This bar carries a powered knee's torque down the outside of the left calf. Datum: knee axis, y down the shank.

- Drive flange, 37 mm across: six M4 screws on a 28 mm circle (from horizontal), and two projecting 3 mm dowels on it, 30° above horizontal. At its centre the motor shaft's 3.9 mm tip turns, 1 mm proud of the flange's face.
- A guard takes three M3 threads on a 39 mm circle: 30° above horizontal each side, and straight down.
- Calf plate: M3 threads at y 78.5, 93.5 and 108.5.
- End cuff, centred at y 230: its sleeve has a 31.1 x 3.8 mm channel and slides 60 mm in 10 mm steps. A lever's 4.2 mm tooth, slanted 22° down the shank as it goes in, enters the front edge 2 mm deep, first at y 96. An M2.5 stop screw sits at y 256; the channel ends at y 264.

Below y 35 the bar leans 3° toward the leg. Stops meet its edges 30 mm from the axis.

Load: 25 N m, as opposed 183 N pushes at both cuffs, 62 mm inward at the end one. Peak: 30 N m. Twenty a year, indoors.

The sleeve's channel sets the section: 30.5 x 3.175 mm sheet. In plane that is ample, at 25 N m / 492 mm³ = 51 MPa. The twist governs: 183 N x 62 mm over 102 mm³ gives 111 MPa of shear, about 200 MPa combined, and more at notches and holes. So I take 7075-T6.

It is laser-cut, and bent by 3° at an inside radius of 19 mm, which is gentle enough for this hard alloy. A 48 mm hub covers the flange and the guard's threads, and 8 mm radii blend it into the bar. Its 6 mm centre hole leaves 1 mm all round the shaft's turning tip.

The two dowels stand 24.2 mm apart and can carry the torque alone: 30 / 0.0242 = 1,240 N each, or 130 MPa on the hole. Their holes are reamed on the mill to 3.06 mm, so that both pins slip in.

The seven notches are milled, 4.4 mm wide with fully round ends, because a sharp corner would start a crack. They still need inspection if the knee often works at full torque.

The part in build123d (millimetres):

```python
"""Shank upright."""

from collections import namedtuple
from math import cos, radians, sin, sqrt
from build123d import *

DOWEL_PLAY = 0.06
FLANGE_R = 14
FLANGE_ANGLES = [60 * k for k in range(6)]
DOWEL_D = 3
DOWEL_ANGLES = (30, 150)
SHEET, BAR_W, BAR_CORNER = 3.175, 30.5, 4
SHANK_BENDS = [(35, -3, 19)]
SHANK_HUB_D, SHANK_BORE, HUB_BLEND = 48, 6, 8
GUARD_SCREW_R = 19.5
GUARD_ANGLES = (30, 150, 270)
SCREW_PITCH = 30
Cuff = namedtuple("Cuff", "at high radius front corner rear hook wing rise tilt")
UPPER_CALF = Cuff(93.5, 80, 58, 25, 32, 6, 14.5, 41, 1.6, -2)
LOWER_CALF = Cuff(230, 82, 54, 21, 34, 7, 7, 34, 1.6, -3)
SHANK_MOUTH = 91.5
TIP_INSET = 9
STOP_INSET = 15
NOTCH_PITCH, NOTCHES, NOTCH_W, NOTCH_DEPTH, NOTCH_SLANT = 10, 7, 4.4, 2, 22  # fully round beyond that depth; flanks square to the lever's pivot, so no load lifts it
TOOTH_Y = 4.5
CLEAR = {2: 2.3, 2.5: 2.8, 3: 3.4, 4: 4.5}


def polar(r, angle):
    return r * cos(radians(angle)), r * sin(radians(angle))


def circle_of(r, angles):
    return [polar(r, a) for a in angles]


def block(x0, x1, y0, y1, z0, z1, mode=Mode.ADD):
    with Locations(((x0 + x1) / 2, (y0 + y1) / 2, (z0 + z1) / 2)):
        Box(abs(x1 - x0), abs(y1 - y0), abs(z1 - z0), mode=mode)


def sketch_holes(points, d):
    with Locations(*points):
        Circle(d / 2, mode=Mode.SUBTRACT)


def round_corners(near, radius):
    """Rounds the corners of the sketch in hand that lie nearest to the given points."""
    fillet([vertices().sort_by_distance((*p, 0))[0] for p in near], radius)


FLANGE_HOLES, DOWEL_HOLES = circle_of(FLANGE_R, FLANGE_ANGLES), circle_of(FLANGE_R, DOWEL_ANGLES)


def allowance(angle, radius):
    return radians(abs(angle)) * (radius + SHEET / 2)


def bend_centre(y, angle, radius):
    return Vector(0, y - allowance(angle, radius) / 2, radius if angle > 0 else -SHEET - radius)


def after(bends):
    """Where the flat beyond the last of the bends comes to lie."""
    place = Location()
    for y, angle, radius in bends:
        centre = bend_centre(y, angle, radius)
        place = place * Pos(centre) * Rot(angle, 0, 0) * Pos(-centre) * Pos(0, -allowance(angle, radius), 0)
    return place


def fold(blank, bends, x):
    """Adds the blank, bent along lines across its bar, whose middle lies at x."""
    edges = [-200, *[y + side * allowance(angle, radius) / 2 for y, angle, radius in bends for side in (-1, 1)], 500]
    for k in range(len(bends) + 1):
        with BuildPart(mode=Mode.PRIVATE) as flat:
            extrude(blank, SHEET, dir=(0, 0, -1))
            block(-100, 100, edges[2 * k], edges[2 * k + 1], -10, 10, Mode.INTERSECT)
        add(flat.part.moved(after(bends[:k])))
        if k < len(bends):
            end = Face.make_rect(BAR_W, SHEET, Plane((x, edges[2 * k + 1], -SHEET / 2), x_dir=(1, 0, 0), z_dir=(0, 1, 0)))
            knee = Solid.revolve(end, abs(bends[k][1]), Axis(bend_centre(*bends[k]), (bends[k][1], 0, 0)))
            add(knee.moved(after(bends[:k])))


def stop_hole(x, cuff, middle):
    return [(x, middle + cuff.high / 2 - STOP_INSET)]


def notch_places(x, mouth, front):
    """Where each notch cuts the bar's front edge, with X pointing into it."""
    return [Pos(x + front * BAR_W / 2, mouth + TOOTH_Y + k * NOTCH_PITCH) * Rot(0, 0, 90 + front * (90 - NOTCH_SLANT)) for k in range(NOTCHES)]


NOTCH_REACH = NOTCH_DEPTH / cos(radians(NOTCH_SLANT))


def slider_bar(x, start, cuff, middle, mouth, front, stock=0):
    """The bar on which a sleeve slides: rounded tip, notches in its front edge, and the tapped hole of the stop screw."""
    tip = middle + cuff.high / 2 - TIP_INSET
    with BuildSketch() as bar:
        with Locations((x, (start + tip) / 2)):
            Rectangle(BAR_W, tip - start)
        fillet(vertices().group_by(Axis.Y)[-1], BAR_CORNER)
        with Locations(*notch_places(x, mouth, front)):
            SlotCenterToCenter(2 * NOTCH_REACH, NOTCH_W - 2 * stock, mode=Mode.SUBTRACT)
        sketch_holes(stop_hole(x, cuff, middle), 2.5)
    return bar.sketch


GUARD_HOLES = circle_of(GUARD_SCREW_R, GUARD_ANGLES)


def hub_on_bar(d):
    Circle(d / 2)
    round_corners([(side * BAR_W / 2, sqrt(d * d - BAR_W * BAR_W) / 2) for side in (-1, 1)], HUB_BLEND)


SHANK_DOWEL_HOLES, SHANK_GUARD_HOLES = [[(-x, -y) for x, y in points] for points in (DOWEL_HOLES, GUARD_HOLES)]


def calf_screws(y):
    return [(0, y + k * SCREW_PITCH / 2) for k in (-1, 0, 1)]


def shank_blank(stock=0):
    with BuildSketch() as blank:
        add(slider_bar(0, 0, LOWER_CALF, LOWER_CALF.at, SHANK_MOUTH, 1, stock))
        hub_on_bar(SHANK_HUB_D)
        sketch_holes([(0, 0)], SHANK_BORE)
        sketch_holes(FLANGE_HOLES, CLEAR[4])
        sketch_holes(SHANK_DOWEL_HOLES, DOWEL_D + DOWEL_PLAY)
        sketch_holes(SHANK_GUARD_HOLES + calf_screws(UPPER_CALF.at), 3)
    return blank.sketch


with BuildPart() as upright:
    fold(shank_blank(), SHANK_BENDS, 0)

result = upright.part
```
